Twenty of these heads are needed a year, each with a mouth and one upright antenna, for a toy robot that is posed by hand indoors. With the neck ball's centre as datum, the head clicks onto a 7 mm ball whose stem is 4.2 mm thick at 3.5 mm below, and it must tilt 11° sideways and nod 14° over a chest with its top 5.6 mm below and a dish there, 1 mm deep and 21.2 × 16 mm at its floor; its weight asks about 1 N mm, and there are 40 mm of room above the ball. A coloured visor wraps round the front from 1.3 to 9.4 mm above the datum: it is 19.7 mm wide inside, its inner front face lies 8.1 mm ahead, its ends are level with the ball, and a notch 7.5 mm wide in its lower edge rises to 3.15 mm.

The head must grip a ball, yet come off by hand. Two tongues hang from the crown, one each side of the ball, and their jaws pinch it. Each is 12 mm long to the ball's centre, 11.8 mm wide and 1.4 to 0.9 mm thick. Bent 0.4 mm, PETG of 2000 MPa gives about 3 × 2000 × 1.5 / 12³ × 0.4 = 2.1 N; with the taper and the stiff jaw counted it is about 2.3 N. The ball then slips at about 4.7 N mm, against 1 N mm of weight.

I print the head on its back. The tongues reach the back face and so stand on the bed, as does the antenna, 3.6 × 5 mm and 7.2 mm high, which is flush with the back.

The visor lies in a groove 0.9 mm deep, with 0.15 mm above and below for glue. The mouth is 7.2 mm wide, fills the visor's notch and stands 1.6 mm proud of the face.

The model, in FreeCAD:

```python
"""Antenna head."""

import FreeCAD as App
import Part
from FreeCAD import Vector
from math import radians, sqrt, tan

GLUE = 0.15  # above and below the glued visor
GAP = 0.3  # between faces that pass each other
SLIT, SWING, ROOF = 0.6, 1.4, 0.9  # round a springy tongue, behind its tip, and over one that stands on the printer's bed
CATCH = 0.3  # a cheek bends so much further while the ball clicks in or out
SEAT_WALL, SEAT_RELIEF = 60, 0.2  # a seat is a steep countersink, which grips the ball on the rim alone; the least room over its floor
SOCKET_BALL, SOCKET_GAP, SOCKET_TRAVEL, SOCKET_FLARE = 7, 4.6, 0.4, (2.5, 0.9)
TONGUE_INNER, TONGUE_T, TONGUE_TIP, TONGUE_LENGTH, TONGUE_REACH = 3.9, 1.4, 0.9, 12, 2.8
NECK_JAW = 3  # one tongue each side of the ball, and how far their jaws reach above it
HEAD_W, HEAD_BOTTOM, HEAD_CORNER = 21.2, -4.5, 3.5
HEAD_D = 18
LOW_TOP = 14.2
VISOR_TOP = 9.4
FOREHEAD, FACE_BEVEL, CHIN_EDGE = 3.2, 1.8, 0.7
VISOR_SEAT, VISOR_INNER = 0.9, 1.5
BAND_BOTTOM = 1.3
MOUTH_W, MOUTH_TOP, MOUTH_CHIN = 7.2, 3, -2.8
MOUTH_PROUD = 1.6
ANTENNA_X, ANTENNA_W, ANTENNA_H = -5.2, 3.6, 7.2
ANTENNA_D = 5
THROUGH = 30
XY = App.Rotation()
XZ = App.Rotation(Vector(1, 0, 0), 90)  # normal -y
YZ = App.Rotation(Vector(1, 1, 1), 120)  # normal +x


def both_sides(half):
    """The whole of an outline that is symmetric about its second axis."""
    return [*half, *[(-u, v) for u, v in reversed(half) if u]]


def prism(plane, points, start, end):
    """A polygon extruded along its plane's normal, from start to end."""
    corners = [plane.multVec(Vector(u, v, start)) for u, v in points]
    face = Part.Face(Part.makePolygon(corners + corners[:1]))
    return face.extrude(plane.multVec(Vector(0, 0, end - start)))


def block(x, y, z):
    """A box between pairs of faces; one number is a width about the middle."""
    spans = [sorted(s) if isinstance(s, tuple) else (-s / 2, s / 2) for s in (x, y, z)]
    return Part.makeBox(*[high - low for low, high in spans], Vector(*[low for low, _ in spans]))


def free_tongue(part, side):
    """A tongue that hangs from its root, with a slit round it and round its jaw."""
    face, start, end = SOCKET_GAP / 2, HEAD_BOTTOM, NECK_JAW
    root, outer = TONGUE_LENGTH, TONGUE_INNER + TONGUE_T
    neck = outer - TONGUE_TIP
    room = [(TONGUE_INNER - SLIT, root), (neck - SLIT, end + SLIT), (face - SLIT, end + SLIT), (face - SLIT, start - SLIT), (outer + SWING, start - SLIT), (outer + SLIT, root)]
    tongue = [(TONGUE_INNER, root), (neck, end), (neck, start), (outer, start), (outer, root)]
    part = part.cut(prism(XZ, [(side * x, z) for x, z in room], -HEAD_D / 2 - ROOF, TONGUE_REACH + ROOF))
    return part.fuse(prism(XZ, [(side * x, z) for x, z in tongue], -HEAD_D / 2, TONGUE_REACH)).removeSplitter()


def groove(r, x, run):
    """A round groove down from the ball's middle, which flares toward the cheeks' edge at z = -run."""
    long, deep = SOCKET_FLARE
    flare = Part.makeCone(r + deep, r, long, Vector(x, 0, -run))
    return flare.fuse(Part.makeCylinder(r, run - long, Vector(x, 0, long - run)))


def ball_seats(run):
    """In two cheeks: room for a ball, its seats, and the grooves to them."""
    r = SOCKET_BALL / 2
    rim, face, floor = sqrt(r**2 - (SOCKET_GAP / 2 + SOCKET_TRAVEL) ** 2), SOCKET_GAP / 2, r - SOCKET_TRAVEL + SEAT_RELIEF
    seat = Part.makeCone(rim, rim - (floor - face) / tan(radians(SEAT_WALL)), floor - face, Vector(-face, 0, 0), Vector(-1, 0, 0))
    cheek = groove(r, SOCKET_TRAVEL + CATCH, run).common(block((-SOCKET_BALL, -face), THROUGH, THROUGH)).fuse(seat)
    dome = Part.makeSphere(r + GAP, Vector(0, 0, 0), Vector(0, 0, 1), 0, 90, 360)
    room = groove(r + GAP, 0, run).fuse(dome).common(block(SOCKET_GAP, THROUGH, THROUGH))
    return [room, cheek, cheek.rotated(Vector(0, 0, 0), Vector(0, 0, 1), 180)]


def head_plan(bevel):
    """A head in plan, with this bevel at its front corners."""
    w, d = HEAD_W / 2, HEAD_D / 2
    return both_sides([(w - bevel, -d), (w, bevel - d), (w, d - HEAD_CORNER), (w - HEAD_CORNER, d)])


def neck_socket(part):
    """Two tongues hang from the crown, and their jaws pinch the neck's ball."""
    for side in (-1, 1):
        part = free_tongue(part, side)
        jaw = block((side * SOCKET_GAP / 2, side * (TONGUE_INNER + TONGUE_T)), (-TONGUE_REACH, HEAD_D / 2), (HEAD_BOTTOM, NECK_JAW))
        part = part.fuse(jaw).removeSplitter()
    for tool in ball_seats(-HEAD_BOTTOM):
        part = part.cut(tool)
    return part.removeSplitter()


def visor_seat():
    """The plan of the groove's floor that a wrap-round visor lies on, from its right end to its left."""
    w, d = HEAD_W / 2 - VISOR_SEAT, HEAD_D / 2 - VISOR_SEAT
    return [(w, 0), (w, VISOR_INNER - d), (w - VISOR_INNER, -d), (VISOR_INNER - w, -d), (-w, VISOR_INNER - d), (-w, 0)]


def low_head(visor_bottom):
    """The body of the head: stepped temples, a sloped forehead and a groove for the visor."""
    w, d = HEAD_W / 2, HEAD_D / 2
    head = prism(XY, head_plan(FACE_BEVEL), HEAD_BOTTOM, LOW_TOP)
    head = head.cut(prism(YZ, [(-d, LOW_TOP - FOREHEAD), (FOREHEAD - d, LOW_TOP), (-d, LOW_TOP)], -w, w))
    head = head.cut(prism(YZ, [(-d, HEAD_BOTTOM + CHIN_EDGE), (CHIN_EDGE - d, HEAD_BOTTOM), (-d, HEAD_BOTTOM)], -w, w))
    for side in (-1, 1):
        head = head.cut(block((side * w, side * (w - HEAD_CORNER)), (-d, HEAD_CORNER - d), (VISOR_TOP, LOW_TOP)))
    groove_plan = [*visor_seat(), (-HEAD_W, 0), (-HEAD_W, -HEAD_D), (HEAD_W, -HEAD_D), (HEAD_W, 0)]
    return head.cut(prism(XY, groove_plan, visor_bottom - GLUE, VISOR_TOP + GLUE))


w, d = HEAD_W / 2, HEAD_D / 2
temple, mouth = HEAD_CORNER - d, -d - MOUTH_PROUD
part = low_head(BAND_BOTTOM)
for side in (-1, 1):
    part = part.cut(prism(YZ, [(temple, LOW_TOP - FOREHEAD), (temple + FOREHEAD, LOW_TOP), (temple, LOW_TOP)], *sorted((side * w, side * (w - HEAD_CORNER)))))
part = part.fuse(prism(YZ, [(temple, HEAD_BOTTOM), (-d, HEAD_BOTTOM), (mouth, MOUTH_CHIN), (mouth, MOUTH_TOP), (temple, MOUTH_TOP)], -MOUTH_W / 2, MOUTH_W / 2))
part = part.fuse(block((ANTENNA_X - ANTENNA_W / 2, ANTENNA_X + ANTENNA_W / 2), (d - ANTENNA_D, d), (LOW_TOP, LOW_TOP + ANTENNA_H)))
part = neck_socket(part.removeSplitter())

result = part
Part.show(result)
```
